- Job: the main tube of an electric cylinder. It guides a piston, stops it turning and carries 5 kN end to end. Datum: rear face, z forward.
- End pieces: at z 0 and 180, with 49.96 mm spigots 8 and 4 mm long. Each is held by four M6 screws on a 48 mm square, entering up to 14.5 mm, and clocked by a 3 mm dowel projecting 5 mm, 26 mm sideways and 14 mm below the axis.
- Piston: guide rings for a 50 H7 bore. Two opposed horizontal keys, 8.03 mm wide, reach radius 27.3 mm along 18 mm of straight flank; one may take 80 N m. Rotational play: about 1°.
- Grease nipple: M8 × 1, on top at z 90. The guide rings pass beneath it.
- Two drop-in switches on top: T-slots 6.5 mm at the mouth, 8.5 mm inside, 4.5 mm deep.
- Room: 70 mm square.
- Dedicated tooling: €5,000 at most, for 1,200 a year.

Keyways, T-slots and screw ports all run lengthwise, so one extrusion die forms them and 6063-T6 suits it. The profile is 62 mm square with fluted sides. Its bore comes 0.3 mm small per side and is finished to 50 H7.

The keyways are 8.5 mm wide, which gives the keys 1° of play. With 80 N m on one key, the flank sees about 73 MPa. The wall left between keyway and flute is 2.6 mm.

The T-slots lie 28 mm apart, with the nipple between them. Each has its lips milled away for 42 mm, at opposite ends, so a switch drops in.

The wall at the nipple is only 6 mm, so its thread goes right through. A back chamfer keeps the thread's end away from the guide rings, and boring comes after tapping to remove the burr. The ports are tapped M6, 18 mm deep, at both ends.

The model, in FreeCAD:

```python
"""Barrel."""

from math import acos, cos, radians, sin, sqrt, tan

import FreeCAD as App
import Part
from FreeCAD import Vector

SIDE, SIDE_R = 62, 4.5
EDGE = 0.5  # edge break and lead-in
SEAM = 0.3  # small edge break
BORE = 50  # finished to H7
TIE_SQUARE = 48
TIE_THREAD = 18
DOWEL_L = 10
DOWEL_CLEAR = 3.3
BARREL_DOWEL = (26, -14)
DOWEL_HOLE = DOWEL_L / 2 + 1
PITCH = {4: 0.7, 5: 0.8, 6: 1}
POINT = 140  # carbide drills
BARREL_L = 180
FLUTES, FLUTE_PITCH, FLUTE_W, FLUTE_DEPTH, FLUTE_FLANK = 6, 6, 3.4, 0.6, 60
PANEL_W, NOTCH_DEPTH, LOBE_R, LOBE_AT = 36, 2.5, 5, 25
GROOVE_X, GROOVE_MOUTH, GROOVE_W, GROOVE_DEPTH, GROOVE_LIP = 14, 6.5, 8.5, 4.5, 1.2  # T-grooves for the limit switches
WINDOW_L, WINDOW_R = 42, 3.5  # lips milled away, where a switch drops in
DIE_R, BORE_STOCK = 0.4, 0.3  # the die's least radius; what it leaves a side for boring
KEYWAY_W, KEYWAY_TO = 8.5, 27.8  # as extruded; the keys' play is 1 degree, or 0.014 mm of stroke with the cylinder's screw of 5 mm lead
NIPPLE_Z = BARREL_L / 2
NIPPLE_THREAD = 8
PORT_CONE_D, PORT_CONE_DEPTH = 9.8, 6.6  # a 45 degree back chamfer keeps the thread's end away from the wear rings

X, Y, Z = Vector(1, 0, 0), Vector(0, 1, 0), Vector(0, 0, 1)


def polar(r, angles):
    return [(r * cos(radians(a)), r * sin(radians(a))) for a in angles]


def corners(width, height):
    return [(i * width / 2, k * height / 2) for i, k in ((1, 1), (-1, 1), (-1, -1), (1, -1))]


TIES = corners(TIE_SQUARE, TIE_SQUARE)
WINDOWS = [(GROOVE_X, 0), (-GROOVE_X, BARREL_L)]  # groove, and the end at which it is opened


def polygon(points):
    return Part.Face(Part.makePolygon(points + points[:1]))


def disc(r, x=0, y=0):
    return Part.Face(Part.Wire(Part.makeCircle(r, Vector(x, y, 0))))


def rounded_rectangle(width, height, r, x=0, y=0):
    """A face in XY, centred on x, y."""
    arcs = [
        Part.makeCircle(r, Vector(x + cx, y + cy, 0), Z, 90 * i, 90 * i + 90)
        for i, (cx, cy) in enumerate(corners(width - 2 * r, height - 2 * r))
    ]
    edges = []
    for i, arc in enumerate(arcs):
        edges += [Part.makeLine(arcs[i - 1].Vertexes[-1].Point, arc.Vertexes[0].Point), arc]
    return Part.Face(Part.Wire(edges))


def half_section(points):
    """The face that a round piece is revolved from: (diameter, z) points."""
    return polygon([Vector(d / 2, 0, z) for d, z in points])


def cone(d):
    """Length of a drill's point."""
    return d / 2 / tan(radians(POINT / 2))


def hole(d, depth, lead=SEAM, pointed=True):
    """A hole that runs from its mouth toward -z."""
    points = [(0, 0), (d + 2 * lead, 0), (d, -lead), (d, -depth), (0, -depth - pointed * cone(d))]
    return half_section(points).revolve(Vector(0, 0, 0), Z, 360)


def on_front(z, points):
    return [App.Placement(Vector(x, y, z), App.Rotation()) for x, y in points]


def on_rear(z, points):
    return [App.Placement(Vector(x, y, z), App.Rotation(X, 180)) for x, y in points]


def on_side(angle, r, z):
    """A place on the outside that looks outward: 90 is the top, 180 the near side. Its x runs along the axis."""
    out = Vector(*polar(1, [angle])[0], 0)
    return App.Placement(out * r + Vector(0, 0, z), App.Rotation(Z, out.cross(Z), out, "ZXY"))


def placed(shape, places):
    return [shape.transformed(place.toMatrix()) for place in places]


def barrel_section():
    """The extrusion: switch grooves on top, fluted sides, keyways in the bore and four screw ports."""
    half = SIDE / 2
    notch = LOBE_AT - sqrt(LOBE_R ** 2 - (LOBE_R - NOTCH_DEPTH) ** 2)

    # what one fluted side lacks of the square
    points = [
        Vector(half, LOBE_AT, 0),
        Vector(half + 1, LOBE_AT, 0),
        Vector(half + 1, PANEL_W / 2, 0),
        Vector(half, PANEL_W / 2, 0),
        Vector(half - NOTCH_DEPTH, notch, 0),
    ]
    turn = acos((LOBE_R - NOTCH_DEPTH) / LOBE_R) / 2
    middle = Vector(half - LOBE_R + LOBE_R * cos(turn), LOBE_AT - LOBE_R * sin(turn), 0)
    lobe = Part.Arc(points[-1], middle, points[0]).toShape()
    side = Part.Face(Part.Wire(Part.makePolygon(points).Edges + [lobe]))
    relief = [side, side.mirror(Vector(0, 0, 0), Y)]
    flank = FLUTE_DEPTH / tan(radians(FLUTE_FLANK))
    outer, inner = FLUTE_W / 2 + flank, FLUTE_W / 2 - flank
    for i in range(FLUTES):
        y = (i - (FLUTES - 1) / 2) * FLUTE_PITCH
        relief.append(polygon([
            Vector(half + FLUTE_DEPTH, y - outer, 0),
            Vector(half + FLUTE_DEPTH, y + outer, 0),
            Vector(half - FLUTE_DEPTH, y + inner, 0),
            Vector(half - FLUTE_DEPTH, y - inner, 0),
        ]))

    section = rounded_rectangle(SIDE, SIDE, SIDE_R)
    for angle in (180, 270, 0):
        section = section.cut([face.rotated(Vector(0, 0, 0), Z, angle) for face in relief])
    for x, _ in WINDOWS:
        section = section.cut(rounded_rectangle(GROOVE_W, GROOVE_DEPTH - GROOVE_LIP, DIE_R, x, half - (GROOVE_DEPTH + GROOVE_LIP) / 2))
        section = section.cut(Part.makePlane(GROOVE_MOUTH, GROOVE_DEPTH, Vector(x - GROOVE_MOUTH / 2, half - GROOVE_DEPTH / 2, 0)))
    section = section.cut(rounded_rectangle(2 * KEYWAY_TO, KEYWAY_W, DIE_R))
    section = section.cut(disc(BORE / 2 - BORE_STOCK))
    section = section.cut([disc((6 - PITCH[6]) / 2, x, y) for x, y in TIES])
    return section.Faces[0]


barrel = barrel_section().extrude(Vector(0, 0, BARREL_L)).removeSplitter()

bore = half_section([(0, 0), (BORE + 2 * EDGE, 0), (BORE, EDGE), (BORE, BARREL_L - EDGE), (BORE + 2 * EDGE, BARREL_L), (0, BARREL_L)])
barrel = barrel.cut(bore.revolve(Vector(0, 0, 0), Z, 360))

for x, z in WINDOWS:
    window = rounded_rectangle(GROOVE_W, 2 * WINDOW_L, WINDOW_R).rotated(Vector(0, 0, 0), X, 90)
    window = window.translated(Vector(x, SIDE / 2, z))
    barrel = barrel.cut(window.extrude(Vector(0, -GROOVE_DEPTH / 2, 0)))

barrel = barrel.cut(placed(hole(6, TIE_THREAD, pointed=False), on_rear(0, TIES) + on_front(BARREL_L, TIES)))
barrel = barrel.cut(placed(hole(DOWEL_CLEAR, DOWEL_HOLE), on_rear(0, [BARREL_DOWEL]) + on_front(BARREL_L, [BARREL_DOWEL])))

for tool in placed(hole(NIPPLE_THREAD, SIDE / 4), [on_side(90, SIDE / 2, NIPPLE_Z)]):
    barrel = barrel.cut(tool)
port_cone = Part.makeCone(PORT_CONE_D / 2, 0, PORT_CONE_D / 2)
for tool in placed(port_cone, [on_side(90, SIDE / 2 - PORT_CONE_DEPTH, NIPPLE_Z)]):
    barrel = barrel.cut(tool)

result = barrel.removeSplitter()
Part.show(result)
```
